The roll and tilt drives of a drone's camera gimbal each need the same motor housing; 300 a year. Heights are along the axis from the output flange's face. A bearing, 20 × 32 × 7 mm, lies at 8 to 15 mm, held from the front by a 48 mm ring with four M2.5 screws on a 39 mm circle. The motor's stator, 54 mm across, has its iron at 20 to 34 mm and windings 2.5 mm before and 3 mm behind. A 2 mm plate with a 48.4 mm hole lies at 10 to 12 mm, and another, with a 54.4 mm hole, at 42 to 44 mm; between them they hold the housing by M3 screws on a 60 mm circle. A cap with a 54 mm spigot, which passes through the rear plate and 4 mm into the housing, closes the rear and carries the second bearing. The motor's leads leave sideways. A 3 g landing puts 190 N and 32 N m on the shaft.

Everything inside is round and must share one axis, so the housing is turned, in aluminium 6061-T6, in two chuckings: the bearing goes in from the front and the stator from the rear.

The front bearing locates the shaft both ways. Its seat ends at a 2 mm lip, and the housing's face stops at 8.2 mm, so the bearing stands 0.2 mm proud and the ring clamps it firmly. With the bearings 30 mm apart, 32 N m and the weight load this one with about 1.3 kN.

The stator rests on a shoulder at 20 mm in a 54.04 mm bore, which leaves a film for bonding. The cap's spigot uses the same bore, so the rear bearing lines up with the motor.

Outside, a 48 mm nose centres the front plate, and the body is 66 mm across. That gives a 6 mm wall, enough for M3 threads at both ends. A 6 mm side hole lets the leads out just ahead of the spigot.

CAD program (FreeCAD, mm):

```python
"""Axis housing."""

import math
import FreeCAD as App
import Part
from FreeCAD import Vector

LEAD_IN = 0.5
D = 66
BOLT_CIRCLE = 60
STATOR_D = 54
END = 42
NOSE_D = 48
BEARING_D = 32
BEARING_W = 7
BEARING_SEAT = BEARING_D + 0.01
FRONT_BEARING = 8
CHEEK_FACE = 12
STACK_Z = 20
LIP_D = 28
LIP_T = 2
RETAINER_CIRCLE = 39
RETAINER_GAP = 0.2
SPIGOT = 4
FIT = 0.04
LEAD_HOLE = 6


def polar(r, angle):
    """The point r out along a ray."""
    a = math.radians(angle)
    return (r * math.cos(a), r * math.sin(a))


def four_on(circle):
    return [polar(circle / 2, 45 + 90 * k) for k in range(4)]


def turned(points):
    """Half a section (r, z), to revolve about Z."""
    return Part.Face(Part.makePolygon([Vector(r, 0, z) for r, z in points + points[:1]]))


def holes(points, d, z, depth):
    return [Part.makeCylinder(d / 2, depth, Vector(x, y, z)) for x, y in points]


def housing_profiles():
    """The front bearing goes in from outside, and the retainer clamps it against the lip: it locates the shaft both ways."""
    r, seat, bearing, c = D / 2, STATOR_D / 2 + FIT / 2, BEARING_SEAT / 2, LEAD_IN
    face, lip, nose = FRONT_BEARING + RETAINER_GAP, FRONT_BEARING + BEARING_W, NOSE_D / 2
    front = [(nose - c, face), (nose, face + c), (nose, CHEEK_FACE), (r - c, CHEEK_FACE), (r, CHEEK_FACE + c)]
    bore = [(bearing + c, face), (bearing, face + c), (bearing, lip), (LIP_D / 2, lip), (LIP_D / 2, lip + LIP_T),
            (seat - 1.5, lip + LIP_T), (seat - 1.5, STACK_Z), (seat, STACK_Z), (seat, END - 0.3), (seat + 0.3, END)]
    return front + [(r, END - 0.3), (r - 0.3, END)], bore


def ring_section(skin, bore):
    return turned(skin + bore[::-1])


LEAD_HOLE_Z = END - SPIGOT - LEAD_HOLE / 2
HOUSING_TAP = 7
RETAINER_TAP = 5

part = ring_section(*housing_profiles()).revolve(Vector(0, 0, 0), Vector(0, 0, 1), 360)

cuts = holes(four_on(BOLT_CIRCLE), 3, END - HOUSING_TAP - 2, HOUSING_TAP + 2)
cuts += holes(four_on(BOLT_CIRCLE), 3, CHEEK_FACE, HOUSING_TAP + 2)
cuts += holes(four_on(RETAINER_CIRCLE), 2.5, FRONT_BEARING, RETAINER_TAP + 2)
cuts.append(Part.makeCylinder(LEAD_HOLE / 2, D, Vector(0, 0, LEAD_HOLE_Z), Vector(0, -1, 0)))

result = part.cut(cuts)
Part.show(result)
```
